- Ties four rail blocks, a drive belt and a vertical axis together; it travels left and right on a beam.
- Datum: the plate's centre; x along travel, y up.
- Blocks: 40 x 20 mm at x ±32, y ±22, each with M3 threads 3 mm deep at 16 x 15 mm.
- Vertical axis: two 80 x 10 mm risers at y ±45, with M5 screws at x ±34 that reach 7.5 mm in, and a 4 mm dowel at x 0.
- Belt clamp: M3 screws from the front at x ±5, y 4.3.
- Home flag: M3 at x -48 and -38, y 7.
- Fixed cover: 76 mm wide, as close as 9 mm in front of the blocks.
- Rubber end stops: 412 mm apart, level with the plate; at least 300 mm of travel.
- Load: 66 N m about x when the nozzle jams; 600 mm/s.
- 60 a year.

The cover allows 9 mm, so the plate is 8 mm thick. That also takes the risers' screws at 7.5 mm without a nut.

The length is 106 mm. The blocks span 104, so the plate's ends meet the rubber first, and 306 mm of travel remain. The height of 100 mm brings the risers out above and below the cover, which runs between them.

A jam puts 66 N m / 90 mm = 0.73 kN on each riser, 23 mm outside its rail. The plate bends to about 15 MPa, which 6061 carries easily.

The sixteen block screws sit in counterbores 2.5 mm deep. An M3 x 8 then enters its block by 2.5 mm and cannot bottom in the 3 mm thread. The clamp's screws are sunk 3.5 mm. Two reamed 4 mm holes set the vertical axis square. The plate is milled in two set-ups and anodised.

The part in build123d (millimetres):

```python
"""X saddle."""

import math
from build123d import *

CLEAR = {3: 3.4, 4: 4.5, 5: 5.5, 6: 6.6, 8: 9}  # ISO 273 clearance holes
SINK = {3: 6.5, 4: 8, 5: 10, 6: 11}  # counterbores for ISO 4762 heads
SLIP = {3: 3.03, 4: 4.03}
WAYS = {"+x": Rot(0, 90, 0), "-x": Rot(0, -90, 0), "+y": Rot(-90, 0, 0), "-y": Rot(90, 0, 0), "+z": Rot(0, 0, 0), "-z": Rot(180, 0, 0)}


def on(way, level, points=((0, 0),)):
    """Places on the face that looks along way, at that level; points give the other two coordinates."""
    k = "xyz".index(way[1])
    return [Pos(*p[:k], level, *p[k:]) * WAYS[way] for p in points]


def grid(a, b, u=0, v=0):
    """Two or four points, a by b apart, about (u, v)."""
    return [(u + i, v + j) for i in sorted({-a / 2, a / 2}) for j in sorted({-b / 2, b / 2})]


def row(pitch, count, u=0, v=0):
    return [(u + pitch * (k - (count - 1) / 2), v) for k in range(count)]


def each(frames, places):
    return [frame * place for frame in frames for place in places]


BLOCK_L = 42
BLOCK_SPAN = 64
CARRIAGE_L, CARRIAGE_T = BLOCK_SPAN + BLOCK_L, 8
X_BLOCK_HOLES = grid(16, 15)
X_BLOCK_SINK = 2.5
BELT_PITCH = 3
BELT_BACK = 1.3
BELT_LAND = 0.38
PULLEY_TEETH = 20
BELT_R = PULLEY_TEETH * BELT_PITCH / (2 * math.pi) - BELT_LAND
CLAMP_HOLES = row(10, 2, 0, -5.5)
CLAMP_Y = BELT_R + BELT_BACK / 2
FLAG_HOLES = grid(10, 0, 0, 7)
RISER, RISER_HOLES = (80, 10, 23), row(68, 2)
X_RAILS = (-22, 22)
X_BELT = 0
X_FLAG = (-43, 0)
X_RISERS = 90


def block(x0, x1, y0, y1, z0, z1, mode=Mode.ADD):
    with Locations(((x0 + x1) / 2, (y0 + y1) / 2, (z0 + z1) / 2)):
        Box(abs(x1 - x0), abs(y1 - y0), abs(z1 - z0), mode=mode)


def slab(w, h, z0, z1, mode=Mode.ADD):
    block(-w / 2, w / 2, -h / 2, h / 2, z0, z1, mode)


def drill(places, d, depth):
    with Locations(*places):
        Cylinder(d / 2, depth, align=(Align.CENTER, Align.CENTER, Align.MAX), mode=Mode.SUBTRACT)


def counterbore(places, size, sink, depth):
    drill(places, CLEAR[size], depth)
    drill(places, SINK[size], sink)


rails = X_RAILS
block_holes = X_BLOCK_HOLES
sink = X_BLOCK_SINK
belt_y = X_BELT
flag = X_FLAG
risers = X_RISERS
dowels = [(0, 0)]

with BuildPart() as plate:
    slab(CARRIAGE_L, risers + RISER[1], 0, CARRIAGE_T)
    blocks, seats = on("+z", CARRIAGE_T, [p for y in rails for p in row(BLOCK_SPAN, 2, 0, y)]), on("+z", CARRIAGE_T, grid(0, risers))
    counterbore(each(blocks, on("+z", 0, block_holes)), 3, sink, CARRIAGE_T)
    counterbore(each([Pos(0, belt_y + CLAMP_Y)], on("+z", CARRIAGE_T, CLAMP_HOLES)), 3, 3.5, CARRIAGE_T)
    drill(each([Pos(flag)], on("+z", CARRIAGE_T, FLAG_HOLES)), 3, CARRIAGE_T)
    drill(each(seats, on("+z", 0, RISER_HOLES)), 5, CARRIAGE_T)
    drill(each(seats, on("+z", 0, dowels)), SLIP[4], CARRIAGE_T)

result = plate.part
```
